On the foredeck of a towed deep-sea vehicle, two recovery beacons stand upright, each 48 mm in diameter and about 1.5 kg, with a body that reaches well below deck. This support carries a beacon's clamp ring, 78 mm across, at a height of 915 mm, from a metal shelf at 800 mm, and passes through an 84 mm hole in the hull's skin. Two M6 screws, 64 mm apart, run from the ring down into the shelf. It meets seawater to 6,000 m, sun and breaking waves; eight a year.

The job is a spacer that also steadies the beacon's body, so a plain thick tube 115 mm long is enough. Acetal turns easily from bar, does not corrode and cannot form a galvanic pair with the beacon's case or the metal shelf.

An outside diameter of 80 mm supports the whole ring and leaves 2 mm all round in the skin, which can then move without pushing on the beacon. The 48.5 mm bore lets the body slide in by hand and guides it over the full length.

The screw holes are 9 mm, so each M6 screw has 1.5 mm round it and a long drill may wander a little. About 3 mm of wall remains on either side of them. Cold and pressure shorten the acetal by about 0.5 mm more than the steel screws. Drawn up lightly, as they must be on plastic, these give back only about 0.1 mm, so the clamping is lost at depth. I accept that, because the screws still hold ring and socket captive and the beacon is light. They need a nylon locking patch, so that they can't turn out while they are slack.

The part in build123d (millimetres):

```python
"""Beacon socket. Its top, at a height of 915, lies at z = 0 here, and its foot on the shelf at z = -115."""

import math
from functools import cache
from typing import NamedTuple
from build123d import *

SHELF_Z = 800
SOCKET_D = 80
SOCKET_TOP = 915
RING_SCREW_R = 32
RECOVERY_D = 48
CLEARANCE = {3: 3.4, 4: 4.5, 5: 5.5, 6: 6.6, 8: 9, 10: 11, 12: 13.5, 16: 17}
DRILL_POINT = 118
DOWN = (0, 0, -1)


class Drilling(NamedTuple):
    at: tuple
    along: tuple
    d: float
    depth: float
    through: bool = True
    pitch: float = 0  # tapped: d is the thread and depth its length
    reamed: bool = False
    countersink: float = 0


def clear(at, along, screw, depth):
    return Drilling(at, along, CLEARANCE[screw], depth)


def seat(at, toward, across=None):
    """A place whose z axis points the way given by toward."""
    return Plane(origin=at, x_dir=across, z_dir=toward).location


def polar(radius, angles):
    return [(radius * math.cos(math.radians(a)), radius * math.sin(math.radians(a))) for a in angles]


def drill(holes):
    """Drills and taps the piece that is being built."""
    for kind in dict.fromkeys(h[2:] for h in holes):
        hole = Drilling(None, None, *kind)
        mouths = [seat(h.at, h.along) for h in holes if h[2:] == kind]
        core, deep = round(hole.d - hole.pitch, 1), hole.depth + 3 * hole.pitch
        outline = [(0, 0), (hole.d, 0)]
        if hole.countersink:
            outline = [(0, 0), (hole.countersink, 0), (hole.d, (hole.countersink - hole.d) / 2)]
        outline.append((hole.d, hole.depth))
        if hole.through:
            outline.append((0, hole.depth))
        else:
            outline += [(core, hole.depth), (core, deep)] * bool(hole.pitch)
            outline.append((0, deep + core / 2 / math.tan(math.radians(DRILL_POINT / 2))))
        with BuildPart(mode=Mode.PRIVATE) as bit:
            revolve(half_section(outline), Axis.Z)
        with Locations(*mouths):
            add(bit.part, mode=Mode.SUBTRACT)


def half_section(outline):
    """The sketch of a turned piece from its (diameter, z) corners."""
    with BuildSketch(Plane.XZ) as half:
        Polygon(*[(d / 2, z) for d, z in outline], align=None)
    return half.sketch


RING_SCREWS = polar(RING_SCREW_R, (0, 180))


def chamfered_round(d, start, end, edge=1):
    """The outside of a plain round piece with both ends chamfered."""
    return [(d - 2 * edge, start), (d, start + edge), (d, end - edge), (d - 2 * edge, end)]


def sleeve(outside, bore):
    return half_section([(bore, outside[0][1]), *outside, (bore, outside[-1][1])])


RECOVERY_BORE = RECOVERY_D + 0.5
SOCKET_OUTSIDE = chamfered_round(SOCKET_D, SHELF_Z - SOCKET_TOP, 0, 2)
SOCKET_HOLES = [clear((x, y, 0), DOWN, 8, SOCKET_TOP - SHELF_Z) for x, y in RING_SCREWS]


@cache
def make_beacon_socket():
    with BuildPart() as socket:
        revolve(sleeve(SOCKET_OUTSIDE, RECOVERY_BORE), Axis.Z)
        drill(SOCKET_HOLES)
    return socket.part


result = make_beacon_socket()
```
